Inside a steel solenoid tube, a steel armature slides back and forth in oil. If the two touch, magnetism pulls them together sideways and the armature sticks. Design what keeps them apart.

The tube's bore is 23 mm. It runs 41.2 mm from the pole face to the end plug, and both of these can serve as end stops. The plug's rim has a 0.3 mm chamfer, which leaves its flat face 22.35 mm in diameter. The armature is 22.6 mm in diameter, 33.5 long and ground. From rest it moves 3.5 mm each way, and at the inner end it comes within 0.2 mm of the pole face. Each tenth of a millimetre between armature and tube costs pull, so take little room. The tube is welded shut afterwards, and nobody can reach the part again. Yearly need: 100,000.

The separator must be non-magnetic, thin and a fair partner for a ground steel slide. Brass strip 0.15 mm thick fits: it leaves 22.7 mm inside, so the armature has 0.05 mm of play all round. The magnetic gap is then 0.2 mm a side.

A turned bush this thin would be hard to hold and cut. I blank the foil flat and wrap it to a sleeve, with the burr outward, away from the armature.

A slit of 4 degrees, about 0.8 mm, lets the sleeve close for insertion and settle against the bore.

It is 40.6 mm long, 0.6 mm less than the room between pole face and plug. At 22.7 mm inside, it passes the plug's flat face and meets the chamfer 0.175 mm further on, so the end play is just under 0.8 mm. The chamfer presses it outward, against the bore. Both stops hold it captive without fastening, and at most 0.6 mm of the armature ever runs past the brass.

The part in FreeCAD (millimetres):

```python
"""Bearing foil."""

import FreeCAD as App
import Part
from FreeCAD import Vector

STROKE = 3.5
TUBE_BORE = 23
POLE_Z = 26
FOIL_T, FOIL_END_PLAY, FOIL_SLIT = 0.15, 0.6, 4  # the slit in degrees
SHIM_T = 0.2
ARMATURE_L = 33.5
FREE_TRAVEL = STROKE + 0.5  # behind the armature
ARMATURE_Z = POLE_Z + STROKE + SHIM_T
PLUG_Z = ARMATURE_Z + ARMATURE_L + FREE_TRAVEL
FOIL_L = PLUG_Z - POLE_Z - FOIL_END_PLAY

foil = Part.makeCylinder(TUBE_BORE / 2, FOIL_L, Vector(0, 0, 0), Vector(0, 0, 1), 360 - FOIL_SLIT)
foil = foil.cut(Part.makeCylinder(TUBE_BORE / 2 - FOIL_T, FOIL_L))

result = foil
Part.show(result)
```
